- Function: the pivot on which a mower knife swings, held in a rotating bar.
- Datum: underside of the bar; the knife is below it.
- Knife: 4.76 mm thick with an 18.3 mm hole. It must swing freely and stay on.
- Bar: 6.35 mm thick with a 13 mm reamed hole, its lower edge chamfered 0.5 mm.
- On top of the bar: an M12 washer 2.5 mm thick and a lock nut 14.4 mm high.
- Load: the knife pulls outward with 4.1 kN at 3,000 rpm and jolts when it strikes stones.
- Clear space below the knife: 20 mm to the ground at the lowest cut; at least 14 mm must stay free under this part.
- Fitters change it with ordinary spanners.
- Two per machine, 1,000 a year.

A thread should not carry a side pull of 4.1 kN, so the bolt has three diameters with separate jobs. The 18 mm shoulder is the knife's pivot. The 13 mm pilot fits the reamed hole and takes the pull: over about 5 mm of contact it bears with 4,100/(13 x 5) = 63 MPa. The M12 thread only clamps.

The shoulder is 5.2 mm long and leaves the 4.76 mm knife 0.44 mm to swing. The pilot is 6 mm long, just short of the bar's 6.35 mm, so the nut clamps the bar and draws the shoulder against it. The thread is 20 mm long and comes through the lock nut.

These steps are all round, so the bolt is turned from 42CrMo4, which has the strength for repeated blows. A relief groove ends the thread cleanly. The hexagon is 24 mm across flats, wider than the shoulder to hold the knife, and only 5 mm high to stay off the ground.

The model, in build123d:

```python
"""Knife bolt. Its pilot fits a reamed hole in the blade bar and takes the knife's pull; the thread only clamps.

Drawn head up, upside down from its place in the mower; the bar's underside is at z = -5.2."""

from collections import namedtuple
from build123d import *

LEAD_IN = 0.5  # chamfer on the pilot's leading end
Bolt = namedtuple("Bolt", "d thread flats head shoulder_d shoulder pilot_d pilot", defaults=(0, 0))  # thread, head, shoulder and pilot: each a width and a length
KNIFE_BOLT = Bolt(12, 20, 24, 5, 18, 5.2, 13, 6)


def turned(*points):
    """A half section to revolve about z, from corners (r, z) or (r, z, fillet)."""
    section = Face(Wire.make_polygon([Vector(p[:2]) for p in points]))
    for r, z, radius in (p for p in points if len(p) > 2):
        section = section.fillet_2d(radius, [section.vertices().sort_by_distance((r, z))[0]])
    return Plane.XZ * section


def shoulder_profile(bolt):
    """From the thread's tip up to the head, whose face toward the knife is at z = 0."""
    root = -bolt.shoulder - bolt.pilot
    tip, fit = root - bolt.thread, bolt.pilot_d / 2 - 0.025  # with room for its zinc flake
    pilot = [(fit, root + LEAD_IN), (fit, -bolt.shoulder)] if bolt.pilot else []
    return [(0.4 * bolt.d, tip), (bolt.d / 2, tip + 0.1 * bolt.d), (bolt.d / 2, root), *pilot, (bolt.shoulder_d / 2, -bolt.shoulder), (bolt.shoulder_d / 2, 0)]


def thread_relief(bolt):
    """Its radius, its width and where it begins."""
    return 0.39 * bolt.d, 0.25 * bolt.d, -bolt.shoulder - bolt.pilot


bolt = KNIFE_BOLT

profile, (r, width, root) = shoulder_profile(bolt), thread_relief(bolt)
with BuildPart() as p:
    with BuildSketch():
        RegularPolygon(bolt.flats / 2, 6, major_radius=False)
    extrude(amount=bolt.head)
    revolve(turned((0, profile[0][1]), *profile, (0, 0)), Axis.Z)
    revolve(turned((r, root), (r, root - width), (bolt.d, root - width), (bolt.d, root)), Axis.Z, mode=Mode.SUBTRACT)

result = p.part
```
